A wall-mounted car charger closes with a cover on a tub. This part keeps rain and dust out of that joint.

- IP55 outdoors, −30 to +55 °C.
- It lies in an endless groove in the tub, 4.0 mm wide at the floor, 4.2 mm at the mouth and 5 mm deep.
- From the box's middle, the groove's centreline runs straight at x = ±71.7 mm between y = ±70 mm. Each quarter is a Bézier curve with control points (71.7, 70), (71.7, 138.8), (53.8, 161.7) and (0, 161.7). The groove is up to 0.4 mm wider in the curves.
- A tongue on the cover, 1.6 mm thick, enters the groove along its middle. Hard stops halt it 3 mm above the floor.
- Nine screws up to 126 mm apart draw the cover down. Between them the cover must not be pushed open.
- We need 20,000 a year.

The stops fix the squeezed height at 3 mm, so the free height sets the seal. At 4 mm it is squeezed by 1 / 4 = 25 %, whatever the screws' torque.

Rubber changes shape but hardly shrinks, so the section is only 3.2 mm wide. That leaves 0.4 mm on each side at the groove's floor, and more room beside the tongue. The groove holds about 20.4 mm², the tongue takes 3.2 mm² of it, and the rubber's 3.2 × 4 = 12.8 mm² fills three quarters of the rest.

The material is silicone of 30 Shore A. It stays elastic at −30 °C, and being soft it pushes little on the cover where the screws are 126 mm apart. The squeeze is still least certain there.

It is compression moulded as one loop in the groove's own shape. A cut and joined cord would have a joint that could leak. Flash is kept off the top and bottom faces, because those seal.

CAD program (build123d, mm):

```python
"""Gasket."""

from math import radians, tan
from build123d import *

WIDTH, HEIGHT, STRAIGHT, FULLNESS = 180, 360, 140, 0.75
DRAFT = 1.5
SEAL_INSET = 18.3
GASKET_W = 3.2
GASKET_H = 4


def lean(height, draft=DRAFT):
    return abs(height) * tan(radians(draft))


def outline(inset):
    """The pebble, seen from the front."""
    a, b, s = WIDTH / 2 - inset, (HEIGHT - STRAIGHT) / 2 - inset, STRAIGHT / 2
    with BuildSketch() as sketch:
        with BuildLine():
            Bezier((a, s), (a, s + FULLNESS * b), (FULLNESS * a, s + b), (0, s + b))
            mirror(about=Plane.XZ)
            Line((a, -s), (a, s))
            mirror(about=Plane.YZ)
        make_face()
    return sketch.face()


def slab(shape, inset, z0, z1, draft=DRAFT):
    """A shape from z0 to z1, narrowing by its draft."""
    ends = [Pos(0, 0, z0) * shape(inset), Pos(0, 0, z1) * shape(inset + lean(z1 - z0, draft))]
    return Solid.make_loft([end.outer_wire() for end in ends], ruled=True)


def band(width, z0, z1, draft):
    """A ring along the gasket's line."""
    return slab(outline, SEAL_INSET - width / 2, z0, z1, draft) - slab(outline, SEAL_INSET + width / 2, z0, z1, -draft)


with BuildPart() as gasket:
    add(band(GASKET_W, 0, GASKET_H, 0))

result = gasket.part
```
